The hollow foot of a counter-top robot arm needs a removable cover underneath, to keep steam and spilled broth from its wiring. The cover lies in a rebate 135.4 mm across and 6 mm deep, measured up from the counter, against a foam gasket that is squeezed to 1 mm; four lands 12 mm wide, round-ended 54 mm from the centre, run in from the rim at 0, 90, 180 and 270°, with 4.5 mm fillets where they meet it, and four M3 threads lie at 61 mm radius, 22° past each land. Screw heads 3 mm high must stay clear of the counter, the only load is the gasket's pressure, and 1,000 are needed a year.

The rebate leaves 5 mm under the squeezed gasket, and the screw heads take 3 of it. A 1.5 mm sheet keeps the heads 0.5 mm off the counter and needs no recesses for them.

I choose 5052-H32 aluminium, laser-cut, tumbled and painted. It resists damp, and a flat outline needs no tool of its own. The disc is 135 mm across, which leaves 0.2 mm all round in the rebate. Four round-ended notches, 12.4 mm wide, pass the lands with the same play. Where they meet the rim the corners are rounded to 4.3 mm, to follow the rebate. Four 3.4 mm holes take the M3 screws.

CAD program (FreeCAD, mm):

```python
"""Bottom plate."""

import math
import FreeCAD as App
import Part
from FreeCAD import Vector

CLEAR = {2: 2.4, 2.5: 2.9, 3: 3.4, 4: 4.5, 6: 6.6}
FOOT_PCD = 120
FOOT_HOLES = 4
BOLT_LAND_D = 12
REBATE_D = 135.4
REBATE_R = 4.5
PLATE_PLAY = 0.2
PLATE_T = 1.5
PLATE_BOSS_R = 61
PLATE_BOSS_AT = 22


def polar(r, angle, z=0):
    return Vector(r * math.cos(angle), r * math.sin(angle), z)


def on_circle(pcd, count, z, start=0):
    """Places on a bolt circle."""
    return [polar(pcd / 2, math.radians(start + 360 * k / count), z) for k in range(count)]


def plate_places(z):
    return on_circle(2 * PLATE_BOSS_R, FOOT_HOLES, z, PLATE_BOSS_AT)


def rebate_outline(play=0):
    """The rebate's outline, round the four lands; with play, the plate's."""
    outer_r = REBATE_D / 2 - play
    land_r = BOLT_LAND_D / 2 + play
    fillet_r = REBATE_R - play
    land_x = FOOT_PCD / 2

    # Centre of the fillet between a land's straight side and the outer circle
    fillet_y = land_r + fillet_r
    fillet_x = math.sqrt((outer_r - fillet_r) ** 2 - fillet_y ** 2)
    angle = math.atan2(fillet_y, fillet_x)

    side_in = Vector(land_x, land_r, 0)
    side_out = Vector(fillet_x, land_r, 0)
    fillet_mid = Vector(fillet_x, fillet_y, 0) + polar(fillet_r, (angle - math.pi / 2) / 2)
    rim = polar(outer_r, angle)

    def below(p):
        return Vector(p.x, -p.y, p.z)

    step = 2 * math.pi / FOOT_HOLES
    land = [
        Part.Arc(below(rim), below(fillet_mid), below(side_out)).toShape(),
        Part.LineSegment(below(side_out), below(side_in)).toShape(),
        Part.Arc(below(side_in), Vector(land_x - land_r, 0, 0), side_in).toShape(),
        Part.LineSegment(side_in, side_out).toShape(),
        Part.Arc(side_out, fillet_mid, rim).toShape(),
        Part.Arc(rim, polar(outer_r, step / 2), polar(outer_r, step - angle)).toShape(),
    ]
    edges = [
        edge.rotated(Vector(0, 0, 0), Vector(0, 0, 1), 360 * k / FOOT_HOLES)
        for k in range(FOOT_HOLES)
        for edge in land
    ]
    return Part.Face(Part.Wire(edges))


def make_bottom_sheet(thickness):
    """The bottom plate, and the closed-cell gasket that it squeezes by a third. z = 0 is the plate's underside, 3.5 above the counter."""
    sheet = rebate_outline(PLATE_PLAY).extrude(Vector(0, 0, thickness))
    holes = [Part.makeCylinder(CLEAR[3] / 2, thickness + 2, place) for place in plate_places(-1)]
    return sheet.cut(holes)


result = make_bottom_sheet(PLATE_T)
Part.show(result)
```
